Two laminate plates of a racing drone are held apart by posts, on which printed holders also grip and turn.

Measured from the lower plate's top face, on the post's axis:
- The upper plate's underside is at 20 mm.
- An M3 screw enters 5 mm from below and another 6 mm from above, through 3.2 mm holes. Each clamps with about 1,000 N.
- Holders with 4.9 mm bores push on by hand from the top and need 0.08 to 0.10 mm of interference anywhere along the post.
- The edge of a circuit board passes 4.5 mm from the axis.
- Used outdoors on damp grass.
- 1,200 a year.

The holders' grip sets the outside: 5 mm, at most 0.018 mm under, measured after anodising. Drawn bar cannot be trusted to that, so the post is turned from 6061-T6. It is round because the holders must turn on it, and it stays 2 mm clear of the board.

A 2.5 mm hole runs right through, with M3 thread 7.5 mm deep at each end. That takes both the 5 mm and the 6 mm screw reach with thread to spare.

The end faces carry the clamp force. Chamfers of only 0.1 mm inside and outside leave a ring from 3.2 to 4.8 mm, about 10 mm². At 1,000 N it bears 100 MPa, well under the alloy's yield of about 275 MPa. Anodising protects the surface from damp and from wear by the holders.

The part in OpenSCAD (millimetres):

```openscad
// Standoff.

$fn = 96;
eps = 0.01;

M3 = 3;
M3_PITCH = 0.5;
POST_D = 5;
POST_H = 20;
// M3 in both ends; small chamfers leave a full seat
POST_THREAD = 7.5;
POST_CHAMFER = 0.1;
POST_LEAD_IN = 0.1;
POST_CORE_D = M3 - M3_PITCH;

module chamfered_cylinder(d, h, chamfer) {
    hull() {
        cylinder(d = d - 2 * chamfer, h = h);
        translate([0, 0, chamfer])
            cylinder(d = d, h = h - 2 * chamfer);
    }
}

// Threaded hole with a 90 degree lead-in, going up from z = 0
module thread_hole() {
    translate([0, 0, -eps])
        cylinder(d = M3, h = POST_THREAD + eps);
    translate([0, 0, -eps])
        cylinder(r1 = M3 / 2 + POST_LEAD_IN + eps, r2 = M3 / 2, h = POST_LEAD_IN + eps);
}

module post() {
    difference() {
        chamfered_cylinder(POST_D, POST_H, POST_CHAMFER);
        translate([0, 0, -eps])
            cylinder(d = POST_CORE_D, h = POST_H + 2 * eps);
        translate([0, 0, POST_H])
            mirror([0, 0, 1])
                thread_hole();
        thread_hole();
    }
}

post();
```
